Large gear on the lead screw that drives a burette piston. 1,500 a year.

- Datum: screw axis, z = 0 at the gear's lower end, where an M8 lock nut bears.
- Shaft: 8 mm, with a flat 0.5 mm deep and 6 long centred at z = 10.5.
- Upper end: the inner ring of a 608 bearing bears at z = 18. The inner ring is 12.5 mm across; the outer ring's bore is 13.1.
- A fixed plate begins at z = 16, with an 18 mm hole round the axis.
- Mating pinion: stainless steel, 18 teeth, module 1, 20 degrees, 36 mm away, from z = -1 to 8.
- Ratio 3 to 1. Torque 0.51 N·m rated, 1.3 at the motor's limit; 55 rpm, both directions, greased.
- The nut clamps the gear against the bearing, so it also passes on axial load.
- Nearest fixed posts: 38 mm from the axis.

Three times 18 teeth gives 54, and (54 + 18)/2 = 36 mm matches the centre distance. The tip diameter is 56 mm, well inside the posts.

Brass C360 turns and hobs cleanly and runs well on a stainless pinion. The blank is turned and reamed to 8.02 mm, then hobbed on that bore so that the teeth run true to it.

The teeth are 7 mm wide, z = 0 to 7, so the pinion overlaps them by 1 mm on both sides. At 1.3 N·m the tooth force is 1.3/0.027 = 48 N, or about 16 MPa at the root.

A 20 mm hub holds an M4 set screw at z = 10.5, over the shaft's flat. The hub must end below the plate, so at z = 14 it steps down to 12 mm. This neck passes through the 18 mm hole and touches only the bearing's inner ring.

CAD program (CadQuery, mm):

```python
"""Gear wheel."""

import math
import cadquery as cq

BEARING_BORE = 8
MODULE = 1
WHEEL_TEETH = 54
BACKLASH = 0.06
WHEEL_W, WHEEL_L, WHEEL_HUB, WHEEL_SET_Z = 7, 18, 20, 10.5


def polar(r, angle):
    return r * math.cos(math.radians(angle)), r * math.sin(math.radians(angle))


def turned(profile):
    """Revolves a section of (diameter, z) corners about Z."""
    points = [(d / 2, z) for d, z in profile]
    return cq.Workplane("XZ").polyline(points).close().revolve(360, (0, 0, 0), (0, 1, 0))


def spur_teeth(count):
    """Involute outline, 20 degrees, with a tooth on +x."""
    pitch, pressure = MODULE * count / 2, math.radians(20)
    base, root, tip = pitch * math.cos(pressure), pitch - 1.25 * MODULE, pitch + MODULE
    involute = lambda r: math.sqrt((r / base) ** 2 - 1) - math.acos(base / r)
    half = lambda r: math.degrees((math.pi * MODULE / 2 - BACKLASH) / (2 * pitch) + involute(pitch) - involute(r))
    middle = (root + tip) / 2
    outline = cq.Workplane("XY").moveTo(*polar(root, -half(root)))
    for a in (360 * k / count for k in range(count)):
        outline = (
            outline
            .threePointArc(polar(middle, a - half(middle)), polar(tip, a - half(tip)))
            .threePointArc(polar(tip, a), polar(tip, a + half(tip)))
            .threePointArc(polar(middle, a + half(middle)), polar(root, a + half(root)))
            .threePointArc(polar(root, a + 180 / count), polar(root, a + 360 / count - half(root)))
        )
    return outline.close()


HUB = [(0, 0), (WHEEL_HUB, 0), (WHEEL_HUB, WHEEL_L - 4.5), (WHEEL_HUB - 1, WHEEL_L - 4),
       (12, WHEEL_L - 4), (12, WHEEL_L), (0, WHEEL_L)]
BORE = [(0, 0), (BEARING_BORE + 0.02, 0), (BEARING_BORE + 0.02, WHEEL_L - 0.4),
        (BEARING_BORE + 0.8, WHEEL_L), (0, WHEEL_L)]
screw = 4

set_hole = cq.Workplane("XZ", origin=(0, 0, WHEEL_SET_Z)).circle(screw / 2).extrude(WHEEL_HUB)

result = (
    spur_teeth(WHEEL_TEETH)
    .extrude(WHEEL_W)
    .union(turned(HUB))
    .cut(turned(BORE))
    .cut(set_hole)
)
```
